The reducer that drives a gantry carriage hangs under a 40 mm carriage plate. This part lies on top and takes the heads of the screws that draw the reducer up.

- Reducer: four M12 threads on a 104 mm square about its axis, and an oil filler at the centre of its top face, in a 90 mm pilot that stands 5 mm up
- Carriage plate: 17.5 mm holes on the same square, wide so that the drive can shift toward its rack, and a slot for the pilot, open right through. The slot is 90.2 mm wide, and reaches 45.1 mm from the reducer's axis toward the rack and 53.1 mm away from it.
- An M8 jack screw pushes this part toward the rack, 10 mm above the carriage's top. Its block stands 82 mm from the reducer's axis.
- Pinion force: up to 11 kN, 175 mm under the carriage plate
- The filler must stay within reach
- 20 a year

An M12 head is 18 mm across, so over a 17.5 mm hole it has almost no seat. One plate across all four holes gives the heads solid ground, and ties the screws together so that the jack screw moves them and the reducer as one.

It is S355, 140 mm square and 20 mm thick. The jack screw, 10 mm up, meets the middle of its edge, and 12 mm stay free in front of the jack's block. The four holes are 13.5 mm, close to the screws; all the adjustment is in the carriage's holes and slot. As drawn, the slot lets the pilot go only 0.1 mm nearer the rack, so a rack that stands further off than that can't be meshed closely. Before the carriage plate is made, its slot must be 2 mm longer toward the rack. A 40 mm hole in the middle leaves the oil filler open.

The pinion tilts the reducer with 11 kN x 0.175 m = 1.9 kN m. That adds about 8 kN to each of the two worst screws, well under an M12's preload. The outline is laser cut, the holes are drilled, and the plate is zinc plated.

The model, in FreeCAD:

```python
"""X drive plate. Its four screws draw the reducer's whole top face up against the carriage; the jack screw shifts both."""

import FreeCAD as App
import Part
from FreeCAD import Vector

M = {12: {"clear": 13.5}}
ANGLE_REDUCER = {"screw": 12, "plate": (140, 140, 20), "slots": (104, 104)}
FILLER_HOLE = 40
SIDES = (-1, 1)


def grid(dx, dy):
    return [(s * dx / 2, t * dy / 2) for s in SIDES for t in SIDES]


def holes(points, d, z0, z1):
    return [Part.makeCylinder(d / 2, z1 - z0, Vector(x, y, z0)) for x, y in points]


def plate(length, width, thickness, radius):
    box = Part.makeBox(length, width, thickness, Vector(-length / 2, -width / 2, 0))
    corners = [e for e in box.Edges if e.BoundBox.ZLength > thickness / 2]
    return box.makeFillet(radius, corners)


t = ANGLE_REDUCER["plate"][2]
part = plate(*ANGLE_REDUCER["plate"], 12)
part = part.cut(holes([(0, 0)], FILLER_HOLE, 0, t))
part = part.cut(holes(grid(*ANGLE_REDUCER["slots"]), M[ANGLE_REDUCER["screw"]]["clear"], 0, t))

result = part
Part.show(result)
```
